The hub ties two folding blades to a motor. At top speed each blade pulls outward with 2.5 kN; the pair lifts 140 N and takes 4.7 N m.

Take the motor's top face as z = 0.
- Motor: two M4 threads at (0, ±13) and a central shaft head, 14.96 mm across and 2 mm high, which centres you.
- Blade pivots at (±26, 0). Each has a bush 12 mm across, from z = 8.4 to 18.4, round an M5 bolt that comes from above and must be held here.
- Each blade's eye has a 19 mm radius, and the blade is slightly wider beyond it. It lies between 24 mm washers; the lower one's underside is at z = 10.2.
- An O-ring, 16 x 2 mm, under that washer should give the blade slight friction.
- A 3 mm strap joins both bolts on top of the bushes.

Blades must swing 90° each way and stop there. Outdoors, wet. 12,000 a year, six per machine.

The blades' pull runs straight through from pivot to pivot, so the hub is one solid piece of 6061-T6. It is sawn from a T-shaped extrusion, which brings the 10 mm base and the middle rib with it, then milled and anodised.

The bushes sit 1.6 mm deep in the base, which fixes each blade's radius. The blade pulls about midway between base and strap, so the seat takes some 1.3 kN. Over 12 x 1.6 mm that is 68 MPa. The M5 bolts screw into the base.

The rib is 13.6 mm wide, so its faces stand 19.2 mm from the pivots: the round eye turns past with 0.2 mm, and the wider blade behind it meets the rib at about 90°. Its top, level with the bushes, supports the strap.

Round each seat a groove 1.4 mm deep holds the O-ring, which the washer squeezes from 2 to 1.6 mm. The underside has a 15 mm recess for the shaft's head. The plan narrows from 40 mm to a 13 mm radius round the pivots.

The part in CadQuery (millimetres):

```python
"""Propeller hub. Cut from a T section. The rib stops the blades as they fold."""

import math
import cadquery as cq

CLEAR = {3: 3.4, 4: 4.5, 5: 5.5, 8: 8.4}  # clearance holes, by thread
SHAFT_HEAD_D = 15
PIVOT_R = 26  # blade pivots from the rotor's axis
HUB_T, HUB_END_R, HUB_LONG = 10, 13, 40
HUB_RIB_WIDE, HUB_SCREW_Y, HUB_RECESS = 13.6, 13, 2.3
BUSH_D, BUSH_LONG, BUSH_SEAT = 12, 10, 1.6  # the seat in the hub fixes each blade's radius
DRAG_BORE = 16
DRAG_GROOVE_WIDE, DRAG_GROOVE_DEEP = 3, 1.4
HUB_TOP = HUB_T + BUSH_LONG - BUSH_SEAT


def polar(radius, angle):
    return radius * math.cos(math.radians(angle)), radius * math.sin(math.radians(angle))


def level(z):
    return cq.Workplane("XY", origin=(0, 0, z))


HUB_SCREWS = [(0, -HUB_SCREW_Y), (0, HUB_SCREW_Y)]
PIVOTS = [(-PIVOT_R, 0), (PIVOT_R, 0)]
HUB_WIDE = 2 * (PIVOT_R + HUB_END_R + 1)
HUB_SECTION = [
    (-HUB_WIDE / 2, 0), (HUB_WIDE / 2, 0), (HUB_WIDE / 2, HUB_T), (HUB_RIB_WIDE / 2, HUB_T), (HUB_RIB_WIDE / 2, HUB_TOP),
    (-HUB_RIB_WIDE / 2, HUB_TOP), (-HUB_RIB_WIDE / 2, HUB_T), (-HUB_WIDE / 2, HUB_T),
]


def hub_plan():
    """A lozenge, round about the blade pivots."""
    corner = cq.Vector(HUB_RIB_WIDE / 2 + 2, HUB_LONG / 2)
    reach = corner - cq.Vector(PIVOT_R, 0)
    angle = math.degrees(math.atan2(reach.y, reach.x) - math.acos(HUB_END_R / reach.Length))
    x, y = polar(HUB_END_R, angle)
    return (
        cq.Workplane("XY")
        .moveTo(-corner.x, corner.y)
        .lineTo(corner.x, corner.y)
        .lineTo(PIVOT_R + x, y)
        .threePointArc((PIVOT_R + HUB_END_R, 0), (PIVOT_R + x, -y))
        .lineTo(corner.x, -corner.y)
        .lineTo(-corner.x, -corner.y)
        .lineTo(-PIVOT_R - x, -y)
        .threePointArc((-PIVOT_R - HUB_END_R, 0), (-PIVOT_R - x, y))
        .close()
    )


hub = (
    cq.Workplane("XZ")
    .polyline(HUB_SECTION)
    .close()
    .extrude(HUB_LONG / 2, both=True)
    .intersect(hub_plan().extrude(HUB_TOP))
    .copyWorkplane(level(0))
    .circle(SHAFT_HEAD_D / 2)
    .cutBlind(HUB_RECESS)
    .copyWorkplane(level(HUB_TOP))
    .pushPoints(HUB_SCREWS)
    .hole(CLEAR[4])
    .copyWorkplane(level(HUB_T))
    .pushPoints(PIVOTS)
    .cboreHole(5, BUSH_D + 0.04, BUSH_SEAT)
    .copyWorkplane(level(HUB_T))
    .pushPoints(PIVOTS)
    .circle(DRAG_BORE / 2 + DRAG_GROOVE_WIDE)
    .circle(DRAG_BORE / 2)
    .cutBlind(-DRAG_GROOVE_DEEP)
)

result = hub
```
